- Joins shoulder and elbow of a six-axis robot arm that carries 10 kg at 1.3 m reach.
- Datum: the flat shoulder of the shoulder-side end piece. The elbow-side shoulder faces it 397 mm away.
- Both end pieces: shoulder 105 mm across, then a plug 100.3 mm across and 30 mm long, to be bonded in. The glue wants a gap of about 0.1 mm all round.
- Each plug has a tight hole for a 4 mm dowel, 15 mm from its shoulder. Both dowels must lie on one line, as they keep the elbow's axis parallel to the shoulder's.
- Three thin leads pass through.
- Bending: up to 400 Nm, when the shoulder's brake slips.
- Stiffness and low weight matter most.
- 24 a year.

For stiffness at low weight I want a wide, thin tube. Drawn 6061-T6, 105 mm across with a 2.5 mm wall, matches the end pieces' shoulders and needs work only at its ends.

Its bore as drawn is 100 mm, too small for the plugs and not true enough for glue. So each end is bored to 100.5 mm, 31 mm deep, which leaves 0.1 mm all round and lets the shoulder seat before the plug bottoms. Each end is faced in the same chucking, so the end piece stands square. The length between faces is 397 mm.

The bored ends are the weakest section, with 2.25 mm of wall and 18,300 mm³. Under 400 Nm they see 22 MPa. Stiffness is the real measure: the full payload adds about 0.5 mm of sag at the flange through this tube.

Two 4 mm holes, 15 mm from either end and in line, are reamed in a jig, slightly large so that the dowels slide through. It is anodised.

The model, in CadQuery:

```python
"""Upper arm tube."""

import cadquery as cq

DOWEL_FIT = 0.02  # a dowel's hole is reamed so much under size where it is pressed in, and over size where it slides
UPPER_ARM = 612
UPPER_TUBE_D, UPPER_TUBE_WALL = 105, 2.5
PLUG_LENGTH = 30
LAP_STOCK = 0.5
LINK_PIN = (4, 6)
UPPER_PIN_ANGLE = 180
FLARE_LENGTH = 48
COLLAR_LENGTH = 3
LARGE_PORT_X = 90
MEDIUM_PORT_X = 74
UPPER_TUBE_LENGTH = UPPER_ARM - LARGE_PORT_X - FLARE_LENGTH - MEDIUM_PORT_X - COLLAR_LENGTH


def lap_bore(tube_d, tube_wall):
    return tube_d - 2 * tube_wall + LAP_STOCK


def link_tube(diameter, wall, length, pin_angle):
    """Each end is faced and bored in one chucking, so the collar that seats on it stands square."""
    lap, depth = lap_bore(diameter, wall), PLUG_LENGTH + 1
    near_lap = cq.Workplane("XY").circle(lap / 2).extrude(depth)
    far_lap = near_lap.translate((0, 0, length - depth))
    pins = (
        cq.Workplane("YZ", origin=(diameter / 2, 0, 0))
        .pushPoints([(0, PLUG_LENGTH / 2), (0, length - PLUG_LENGTH / 2)])
        .circle((LINK_PIN[0] + DOWEL_FIT) / 2)
        .extrude(-(wall + 1))
        .rotate((0, 0, 0), (0, 0, 1), pin_angle)
    )
    return (
        cq.Workplane("XY")
        .circle(diameter / 2)
        .circle(diameter / 2 - wall)
        .extrude(length)
        .cut(near_lap)
        .cut(far_lap)
        .faces("<Z or >Z")
        .edges(cq.selectors.RadiusNthSelector(0))
        .chamfer(0.3)
        .cut(pins)
    )


result = link_tube(UPPER_TUBE_D, UPPER_TUBE_WALL, UPPER_TUBE_LENGTH, UPPER_PIN_ANGLE)
```
